A gearbox stands upright on a moving carriage and drives it along a rack. This part joins the two and lets the tooth play be set. Datum: the gearbox's axis and the carriage's top face.

- Gearbox: 90 square flange, Ø60 x 12 pilot, four M6 threads on a 100 circle at 45°, reached only from below. Its mounting face is 11 above the carriage.
- A shaft nut Ø35 and a pinion hub Ø34 hang through.
- Carriage: a slot 70 along the travel and 16 deep, reaching 35 toward the rack and 39 away, corners R9, upper edge chamfered 0.5. Four M6 threads at ±35 along, ±55 across.
- Two M8 screws push toward the rack at ±24 along, 10 below the face.
- Setting range ±2 across the travel.
- Thrust 1.55 kN along, 600 N away from the rack.
- One per axis, 300 a year.

The thrust shouldn't depend on screw friction, so a tongue under the plate takes it in the carriage's slot. The tongue is 69.94 mm long, for 0.06 play, and 15 deep. Its flat ends are 48 mm wide and bear over 14 mm of height between the chamfers, so the pressure is 1,552 / (48 × 14) = 2.3 MPa. Across the travel it measures 66 mm, which leaves room to move, and its side is what the push screws press on.

Four slots give the ±2 mm. Their recesses sink washer and screw head flush and begin 1.75 mm outside the gearbox's flange, so the screws can be reached with the gearbox on.

The gearbox screws come from below, with their heads sunk 6.5 mm. The tongue's corners are rounded to 9 mm, which just clears those counterbores.

A Ø60 bore runs through plate and tongue for the pilot; the thinnest wall beside it is 3 mm. The part is milled from 6061-T6 in two set-ups and anodised.

The model, in FreeCAD:

```python
"""Gearbox plate. Origin on the drive's axis, in the face that lies on the carriage."""

import math

import FreeCAD as App
import Part
from FreeCAD import Vector

CLEARANCE = {3: 3.4, 4: 4.5, 5: 5.5, 6: 6.6, 8: 9.0, 10: 11.0}
BORE_M6_D, BORE_M6_DEPTH = 11, 6.5  # counterbore for an M6 cap screw
LEAD_IN = 0.5
MOUNT_L, MOUNT_W, MOUNT_T, MOUNT_CORNER = 90, 132, 11, 5
MOUNT_SCREWS = [(x, y) for x in (-35, 35) for y in (-55, 55)]
MOUNT_SHIFT = 2  # adjustment of the mesh, each way
MOUNT_RECESS_W, MOUNT_RECESS_DEPTH = 12.5, 7.6  # for a head on its washer
TONGUE_L, TONGUE_W, TONGUE_H, TONGUE_R, TONGUE_PLAY = 70, 66, 15, 9, 0.06
GEARBOX_PCD = 100
GEARBOX_PILOT_D = 60


def bolt_circle(pcd, start=45, count=4):
    angles = [math.radians(start + k * 360 / count) for k in range(count)]
    return [(pcd / 2 * math.cos(a), pcd / 2 * math.sin(a)) for a in angles]


def cut_corners(length, width, corner):
    """A rectangle with its corners cut off, counter-clockwise."""
    x, y = length / 2, width / 2
    return [(x - corner, -y), (x, corner - y), (x, y - corner), (x - corner, y), (corner - x, y), (-x, y - corner), (-x, corner - y), (corner - x, -y)]


def seat(d, depth):
    """The room of a bore with a lead-in, that goes down from z = 0."""
    bore = Part.makeCylinder(d / 2, depth, Vector(0, 0, -depth))
    lead_in = Part.makeCone(d / 2, d / 2 + LEAD_IN, LEAD_IN, Vector(0, 0, -LEAD_IN))
    return bore.fuse(lead_in)


def slot(x, y, z, width, height):
    """A slot along y, centred on (x, y), that goes up from z."""
    r = width / 2
    low, high = y - MOUNT_SHIFT, y + MOUNT_SHIFT
    a, b = Vector(x + r, low, z), Vector(x + r, high, z)
    c, d = Vector(x - r, high, z), Vector(x - r, low, z)
    wire = Part.Wire([
        Part.LineSegment(a, b).toShape(),
        Part.Arc(b, Vector(x, high + r, z), c).toShape(),
        Part.LineSegment(c, d).toShape(),
        Part.Arc(d, Vector(x, low - r, z), a).toShape(),
    ])
    return Part.Face(wire).extrude(Vector(0, 0, height))


points = [Vector(x, y, 0) for x, y in cut_corners(MOUNT_L, MOUNT_W, MOUNT_CORNER)]
plate = Part.Face(Part.makePolygon(points + points[:1])).extrude(Vector(0, 0, MOUNT_T))

# tongue that takes the thrust
tongue_l = TONGUE_L - TONGUE_PLAY
tongue = Part.makeBox(tongue_l, TONGUE_W, TONGUE_H, Vector(-tongue_l / 2, -TONGUE_W / 2, -TONGUE_H))
tongue = tongue.makeFillet(TONGUE_R, [e for e in tongue.Edges if abs(e.CenterOfMass.z + TONGUE_H / 2) < 1e-4])
tongue = tongue.makeChamfer(LEAD_IN, [e for e in tongue.Edges if abs(e.CenterOfMass.z + TONGUE_H) < 1e-4])
plate = plate.fuse(tongue).removeSplitter()

# the gearbox's pilot
plate = plate.cut(seat(GEARBOX_PILOT_D, MOUNT_T + TONGUE_H).translated(Vector(0, 0, MOUNT_T)))

for width, depth in ((CLEARANCE[6], MOUNT_T), (MOUNT_RECESS_W, MOUNT_RECESS_DEPTH)):
    for x, y in MOUNT_SCREWS:
        plate = plate.cut(slot(x, y, MOUNT_T - depth, width, depth))

for x, y in bolt_circle(GEARBOX_PCD):
    plate = plate.cut(Part.makeCylinder(CLEARANCE[6] / 2, MOUNT_T, Vector(x, y, 0)))
    plate = plate.cut(Part.makeCylinder(BORE_M6_D / 2, BORE_M6_DEPTH, Vector(x, y, 0)))

result = plate.removeSplitter()
Part.show(result)
```
